Both ends of an actuator's carriage need a wiper that keeps dust out of the balls and grease in; that is 8,000 a year. It sits on the outer face of a 1 mm steel plate, 37.4 mm wide.

From the screw's axis:
- Rail: walls at ±19.9 mm, flat up to 5.5 mm. Their ball tracks, 1.56 mm in radius, are centred at ±19.26 mm, 3 and 9 mm down, each with a 1 mm slot out to 21.8 mm. The floor is 14 mm down and has open screw holes.
- Screw: 10 mm, two grooves to 8.06 mm, right-handed, 10 mm lead. At the carriage's middle, 22.25 mm behind the plate's outer face, the grooves lie straight above and below the axis.
- Plate screws with 3.8 mm heads: at ±15.5 mm, 3 up; and in the middle, 10.7 down. They must clamp steel.
- Grease fitting, 5.5 mm across: at 11.5 mm, 7 up.

A stop ring, 13 to 17 mm in diameter, hits the wiper round the screw with up to 680 N. Drag must stay small.

Lips this thin need a stiff back, so the nitrile is compression moulded straight onto the plate, with the die parted at the lips' tips.

A 1 mm sheet covers the plate up to 6.2 mm above the axis. From it the lips stand out 1.6 mm, 0.85 mm thick, leaning 12° outward so that they push dirt ahead of the carriage. Their tips are drawn 0.15 mm into rail and screw, enough to touch without much drag. The screw's lip twists with the thread and has a tongue in each groove. Small nibs reach into the rail's slots.

The floor's screw holes would catch a lip, so there the wiper passes 0.1 mm clear. An 18 mm hub backs the stop ring, and the screw's lip fits inside the ring's bore. Holes of 4.4 mm let the screw heads bear on steel, and one of 5.8 mm clears the grease fitting.

The part in CadQuery (millimetres):

```python
"""Wiper. Rubber on the plate's outer face, with lips on the rail's walls and raceways, and on the screw's crest and grooves."""

import math
import cadquery as cq

AXIS_Z = 22
FLOOR_T = 8
CHANNEL_W = 39.8
GUIDE_BALL = 3
ROW_Y, ROW_ZS = 19.3, (-3, -9)
RACE_R = 0.52 * GUIDE_BALL
RACE_SHIFT = (RACE_R - GUIDE_BALL / 2) / math.sqrt(2)  # the balls bear at 45 degrees without play; graded balls add 4 to 12 microns of preload
RELIEF_W, RELIEF_Y = 1, 21.8  # slot in the bottom of the rail's raceway, for the wire that keeps the balls in the carriage
SCREW_D = 10
LEAD = 10
BALL_CIRCLE = 10.5
NUT_BALL = 2.381
ROOT_DEPTH = NUT_BALL / 2 + 0.03  # from the ball circle to the groove's flat root, which holds grease
BLOCK_L = 28.5
CAP_SCREWS = [(15.5, 3), (-15.5, 3), (0, -10.7)]
CAP_T = 7
CAP_R = 1.5
PORT_Y = 11.5
PORT_Z = 7
PORT_ROOM = 5.8
PLATE_T = 1
WIPER_T, WIPER_TOP, WIPER_HUB_D, WIPER_HOLE = 1, 6.2, 18, 4.4  # the screws' heads bear on bare steel
WIPER_REACH, WIPER_LIP_T, WIPER_LEAN = 2.6, 0.85, 12
WIPER_GRIP = 0.15  # the lips' tips are drawn this far into rail and screw
WIPER_GAP, NIB_T, TONGUE_R = 0.1, 1, 12  # the wiper passes clear of the floor with its counterbores, and of the wires' reliefs
PLATE_X = BLOCK_L / 2 + CAP_T
WIPER_X = PLATE_X + PLATE_T


def across(x):
    """The plane across the axis at x, with y and z as its axes."""
    return cq.Workplane("YZ", origin=(x, 0, 0))


def race_centres(way):
    """Centres of the four raceways, from the screw's axis: way = 1 in the carriage, -1 in the rail."""
    return [(side * (ROW_Y + way * RACE_SHIFT), z + way * up * RACE_SHIFT) for side in (1, -1) for z, up in zip(ROW_ZS, (-1, 1))]


def lip_gap(x, back):
    """How far a wiper lip's bearing side, or its back, stands off from what it wipes, at x from the seal plate."""
    return (WIPER_REACH - x) * math.tan(math.radians(WIPER_LEAN)) - WIPER_GRIP + back * WIPER_LIP_T


def rail_lip(start, back):
    """All that lies inside the wall lips' bearing side, or inside their back, from start to their tips."""
    root, tip = lip_gap(start, back), lip_gap(WIPER_REACH, back)
    inside = (
        cq.Workplane("XY")
        .polyline([(start, root - CHANNEL_W / 2), (WIPER_REACH, tip - CHANNEL_W / 2), (WIPER_REACH, CHANNEL_W / 2 - tip), (start, CHANNEL_W / 2 - root)])
        .close()
        .extrude(AXIS_Z, both=True)
    )
    for y, z in race_centres(-1):
        cone = cq.Solid.makeCone(RACE_R - root, RACE_R - tip, WIPER_REACH - start, cq.Vector(start, y, z), cq.Vector(1, 0, 0))
        inside = inside.union(cq.Workplane(obj=cone))
    return inside


def screw_lip(start, back):
    """The same for the lip round the screw, which twists with it and has a tongue in each groove."""
    count = 2 + round(2 * (WIPER_REACH - start))
    sections = []
    for x in (start + (WIPER_REACH - start) * k / (count - 1) for k in range(count)):
        gap = lip_gap(x, back)
        crest, root, arc = SCREW_D / 2 + gap, BALL_CIRCLE / 2 - ROOT_DEPTH + gap, TONGUE_R + gap
        high = (arc**2 - crest**2 - (arc - root) ** 2) / (2 * (arc - root))
        wide = math.sqrt(crest**2 - high**2)
        sections.append(
            across(x)
            .transformed(rotate=(0, 0, 360 * (WIPER_X + x) / LEAD))
            .moveTo(wide, high)
            .threePointArc((0, root), (-wide, high))
            .threePointArc((-crest, 0), (-wide, -high))
            .threePointArc((0, -root), (wide, -high))
            .threePointArc((crest, 0), (wide, high))
            .close()
            .val()
        )
    return cq.Workplane(obj=cq.Solid.makeLoft(sections))


def wiper_blank():
    """The wiper as thick as its lips reach, before it is hollowed between them."""
    bottom, walls, bore = FLOOR_T - AXIS_Z + WIPER_GAP, rail_lip(0, False), screw_lip(0, False)
    blank = (
        across(0)
        .center(0, (bottom + WIPER_TOP) / 2)
        .rect(CHANNEL_W + 3 * WIPER_GRIP, WIPER_TOP - bottom)
        .extrude(WIPER_REACH)
        .edges("|X")
        .fillet(CAP_R)
        .union(across(0).pushPoints(race_centres(-1)).circle(RACE_R + 2 * WIPER_GRIP).extrude(WIPER_REACH))
        .union(across(0).circle(WIPER_HUB_D / 2).extrude(WIPER_REACH))
        .intersect(walls)
    )
    # Nibs close the reliefs for the retaining wires
    nibs = (
        across(WIPER_REACH)
        .pushPoints([(0, z) for z in ROW_ZS])
        .rect(2 * (RELIEF_Y - WIPER_GAP), RELIEF_W - 2 * WIPER_GAP)
        .extrude(-NIB_T)
    )
    return (
        blank.union(nibs)
        .cut(bore)
        .copyWorkplane(across(WIPER_REACH))
        .pushPoints(CAP_SCREWS)
        .hole(WIPER_HOLE)
        .copyWorkplane(across(WIPER_REACH))
        .pushPoints([(PORT_Y, PORT_Z)])
        .hole(PORT_ROOM)
    )


def wiper_hollow():
    return rail_lip(WIPER_T, True).cut(screw_lip(WIPER_T, True))


blank, hollow = wiper_blank(), wiper_hollow()
result = blank.cut(hollow)
```
